A relay pin is pushed into this spring clip and must make contact at 10 A.

- Datum: centre of the clip's seat, a flat brass pad 3.2 mm wide; z points toward the relay. The joint there carries the full current.
- Pin: 2.36 mm diameter, parallel to z, its axis 0.8 mm from the datum toward the socket's centre. Its tip stops at z 3.7.
- The pin's guide hole ends at z 9.5 and lets the pin wander 0.22 mm each way. The seat itself may be 0.2 mm off.
- Partitions leave 5.3 mm across the pad at its end nearest the socket's centre, and more further out.
- Force per pin: 10 N at most to insert, at least 2 N to withdraw.
- Up to 70 °C ambient; relays are changed now and then over years.
- 1,600,000 a year.

Two leaves that press from both sides leave no side load on the pin. They are stamped from 0.6 mm phosphor bronze, which springs well and still conducts, and nickel plated.

- The throat is 1.84 mm, so the pin spreads each leaf by (2.36 - 1.84)/2 = 0.26 mm. I estimate 9 N a leaf, to be tested.
- Stress at the root is 9 x 7.3/(3.2 x 0.6²/6) = 340 MPa, within what hard bronze takes.
- Withdrawal takes 2 x 9 x 0.17 = 3 N.
- The round heels, with 1.2 mm inside radius, add spring length within the low height. The clip is 9.3 mm high, so it clears the guide. It is 4.8 mm wide, which leaves (5.3 - 4.8)/2 = 0.25 mm to the partition on each side, so it still clears them by 0.05 mm with the seat 0.2 mm off. A root of 1.4 mm instead of 1.2 mm would make it 5.0 mm wide, and a heel would then foul a partition by 0.05 mm.
- The leaves are bent by 99°. At 100° the throat would close to 1.63 mm, and the leaves would press about 40% harder.
- The lips open to 3.28 mm. A pin that is 0.22 mm off reaches 1.40 mm from the middle, which leaves 0.24 mm for the seat's error.
- The flat root, 1.2 x 3.2 mm, gives 3.8 mm² for a resistance weld to the pad.

The model, in OpenSCAD:

```openscad
// Contact fork. Two spring leaves with flared lips

$fn = 96;

BEND_R = 1.2;
LEAF_T = 0.6;
ROOT_W = 1.2;
LEAF_W = 3.2;
LEAF_L = 5.4;
LEAF_BEND = 99;
LIP_L = 0.9;
LIP_BEND = 40;

function dir(a) = [cos(a), sin(a)];

function arc(c, r, from, to) =
    let (n = ceil($fn * abs(to - from) / 360))
    [for (i = [0 : n]) c + r * dir(from + (to - from) * i / n)];

function reverse(pts) = [for (i = [len(pts) - 1 : -1 : 0]) pts[i]];

// Bend centres
heel = [ROOT_W / 2, BEND_R + LEAF_T];
throat = heel + (BEND_R + LEAF_T) * dir(LEAF_BEND - 90)
    + LEAF_L * dir(LEAF_BEND)
    + BEND_R * dir(LEAF_BEND - 90);

// One face of the right leaf, from root to lip, at depth t into the sheet
function leaf_face(t) = concat(
    arc(heel, BEND_R + LEAF_T - t, -90, LEAF_BEND - 90),
    arc(throat, BEND_R + t, LEAF_BEND + 90, LEAF_BEND + 90 - LIP_BEND),
    [throat + (BEND_R + t) * dir(LEAF_BEND + 90 - LIP_BEND)
        + LIP_L * dir(LEAF_BEND - LIP_BEND)]
);

module fork_profile() {
    right = concat(leaf_face(0), reverse(leaf_face(LEAF_T)));
    left = [for (p = reverse(right)) [-p[0], p[1]]];
    polygon(concat(right, left));
}

module fork() {
    rotate([90, 0, 90])
        linear_extrude(height = LEAF_W, center = true)
            fork_profile();
}

fork();
```
